Slugs and offcuts from a laser cutter's table fall through hoppers into two flat carts that one person rolls out sideways. Design the cart's body; we need 400 a year.

Measure from the cart's middle and from the shop floor. The bed's underside is at 170. On its way out the cart also passes under the side cover's screw heads, at 164.7. Guides stand 745 to each side. Magnets on a stop meet the inner end at 1010, and the machine's outer face is at 1100 the other way. There a handle stands out 55; its two M6 screws are 200 apart, at 75.

Four swivel castors sit at 915 lengthwise and 620 sideways. Their top plates lie at 108, on shelves that will be welded into the body, and their wheels swing within a radius of 77. Cart and scrap weigh up to 310 kg, and the slugs are sharp and sometimes hot.

Only 170 mm is free under the bed, and the castors alone take 108. So the floor hangs low between them, 30 mm above the shop floor, and the wheels swing through four round wells of 160 mm, which clear their 77 mm radius by 3.

The body is a tray of 2,020 x 1,480 x 130 mm. Its top is at 160 mm, 10 below the bed and 4.7 below the side cover's screw heads, and it has 5 mm to each guide. I cut it from 3 mm S235, which takes hot slugs and welds to the castor shelves, and fold up four walls with open corners.

The long walls are the beams. 310 kg over 1,830 mm between castors gives 696 N m; two walls of 130 x 3 mm have 16,900 mm³, so the stress is 41 MPa. Two 6.6 mm holes in the outer end take the handle.

CAD program (OpenSCAD, mm):

```openscad
// Scrap cart. The origin is the middle of the tray's underside, 30 mm above the shop floor; the handle's end lies toward -X.

$fn = 96;

CLEAR_6 = 6.6;
PLATE = 3;
CART = [2020, 1480, 130];
CART_Z = 30;
HANDLE_Z = 75;
HANDLE_SPAN = 200;
CASTORS = [for (x = [-915, 915], y = [-620, 620]) [x, y]];
CASTOR_WELL = 160;

eps = 0.01;

x = CART[0] / 2;
y = CART[1] / 2;
high = CART[2];

// A rectangle that stands on y = 0, with its lower corners rounded.
module trough(width, height, radius) {
    hull() {
        for (side = [-1, 1])
            translate([side * (width / 2 - radius), radius])
                circle(radius);
        translate([-width / 2, height - 1])
            square([width, 1]);
    }
}

// Bent sheet with both sides turned up; the inside radius is one thickness.
module folded(width, height, length, t) {
    linear_extrude(length, center = true)
        difference() {
            trough(width, height, 2 * t);
            translate([0, t])
                trough(width - 2 * t, height - t + eps, t);
        }
}

difference() {
    union() {
        rotate([90, 0, 90])
            folded(2 * y, high, 2 * (x - 2 * PLATE - 1), PLATE);
        rotate([90, 0, 0])
            folded(2 * x, high, 2 * (y - 2 * PLATE - 1), PLATE);
    }

    for (p = CASTORS)
        translate([p[0], p[1], -eps])
            cylinder(d = CASTOR_WELL, h = PLATE + 2 * eps, $fn = 240);

    for (side = [-1, 1])
        translate([-x - eps, side * HANDLE_SPAN / 2, HANDLE_Z - CART_Z])
            rotate([0, 90, 0])
                cylinder(d = CLEAR_6, h = PLATE + 2 * eps);
}
```
